- Brings a cable through the wall of a dry underwater pod, without twisting it.
- Datum: a flat on the pod's side, 11.7 wide and 11.5 along the pod's axis; beyond its ends the round pod rises 0.5 above it. Outward positive.
- Hole: mouth 8.5 across and 1.6 deep, for an O-ring 7 × 1, then M8 × 0.75. The inner wall is at −6; a circuit board slides past there.
- Cable: jacket 7.4; its cores together are 5.3 wide.
- Rubber sleeve for the jacket: 7.4 × 11, 8 long, to be squeezed to 7.
- A separate nut, M14 × 0.75 and 17.5 across, does the squeezing.
- Tightening torque in the pod: 1.5 N·m.
- The pod is anodised aluminium. Sea water, 3 bar, which pushes the cable inward with 13 N.
- 300 a year.

To keep the cable from twisting, this body is screwed in empty and the squeezing is left to the nut. It is turned from 6061 and anodised like the pod, so the wet joint is no galvanic pair.

The bore is 5.6, just enough for the cores, because the O-ring groove above the thread is 6.9 across and leaves only 0.65 of wall. At 1.5 N·m the thread pulls with about 940 N, or 73 MPa there, which is why the torque is limited. The jacket stops on the step where the bore widens to 7.7, so the sea cannot push it in.

The outer cup is 11 across and 7 deep: with the nut run down onto its rim, the sleeve is squeezed by exactly 1. A collar 0.8 high lifts the 17.5 head clear of the round pod. Two flats, 16 across, take a spanner. The shank ends 0.3 short of the inner wall.

The model, in CadQuery:

```python
"""Cable penetrator."""

import cadquery as cq

LEAD_IN = 0.3
RELIEF_W = 1.1
RELIEF_DEPTH = 0.55
BAY_D = 56
PORT_THREAD = 8
PORT_FLAT = 34
PORT_GLAND_L = 1.6
PORT_COLLAR_D, PORT_COLLAR_L, PORT_HEAD_D, PORT_HEAD_TOP, PORT_FLATS, PORT_TOP = 11.2, 0.8, 17.5, 4.2, 16, 11
PORT_BORE, PORT_EDGE, PORT_THREAD_L = 5.6, 0.15, PORT_FLAT - BAY_D / 2 - 0.3
JACKET_BORE = 7.7
JACKET_END = 2
GRIP_D = 11
GRIP_L = 7
PORT_NUT_THREAD = 14


def section(*corners):
    """A half section through corners (diameter, height); a third number chamfers that corner."""
    points = []
    for i, (d, z, *size) in enumerate(corners):
        corner = cq.Vector(d / 2, z)
        if not size:
            points.append(corner)
            continue
        for neighbour in (corners[i - 1], corners[(i + 1) % len(corners)]):
            side = cq.Vector(neighbour[0] / 2, neighbour[1]) - corner
            points.append(corner + side.normalized() * size[0])
    return cq.Workplane("XZ").polyline([(p.x, p.y) for p in points]).close()


def band(d1, d2, z, width):
    """The half section of a groove or ring between two diameters, from z upward."""
    return section((d1, z), (d2, z), (d2, z + width), (d1, z + width))


def outer_relief(thread_d, z):
    return band(thread_d - 2 * RELIEF_DEPTH, thread_d + 0.4, z, RELIEF_W)


def penetrator_section():
    floor = PORT_TOP - GRIP_L
    return section(
        (PORT_BORE, -PORT_THREAD_L, LEAD_IN), (PORT_THREAD, -PORT_THREAD_L, 0.5), (PORT_THREAD, 0), (PORT_COLLAR_D, 0, 0.1), (PORT_COLLAR_D, PORT_COLLAR_L),
        (PORT_HEAD_D, PORT_COLLAR_L, LEAD_IN), (PORT_HEAD_D, PORT_HEAD_TOP, LEAD_IN), (PORT_NUT_THREAD, PORT_HEAD_TOP), (PORT_NUT_THREAD, PORT_TOP, 0.5),
        (GRIP_D, PORT_TOP, LEAD_IN), (GRIP_D, floor), (JACKET_BORE, floor), (JACKET_BORE, JACKET_END), (PORT_BORE, JACKET_END, PORT_EDGE),
    )


AXIS = (0, 0, 0), (0, 1, 0)

gland = band(PORT_THREAD - 2 * RELIEF_DEPTH, PORT_THREAD, -PORT_GLAND_L, PORT_GLAND_L).revolve(360, *AXIS)
relief = outer_relief(PORT_NUT_THREAD, PORT_HEAD_TOP).revolve(360, *AXIS)

result = (
    penetrator_section()
    .revolve(360, *AXIS)
    .cut(gland)  # the O-ring's groove
    .cut(relief)
    .intersect(cq.Workplane("XY").box(PORT_FLATS, 2 * PORT_HEAD_D, 4 * PORT_TOP))
)
```
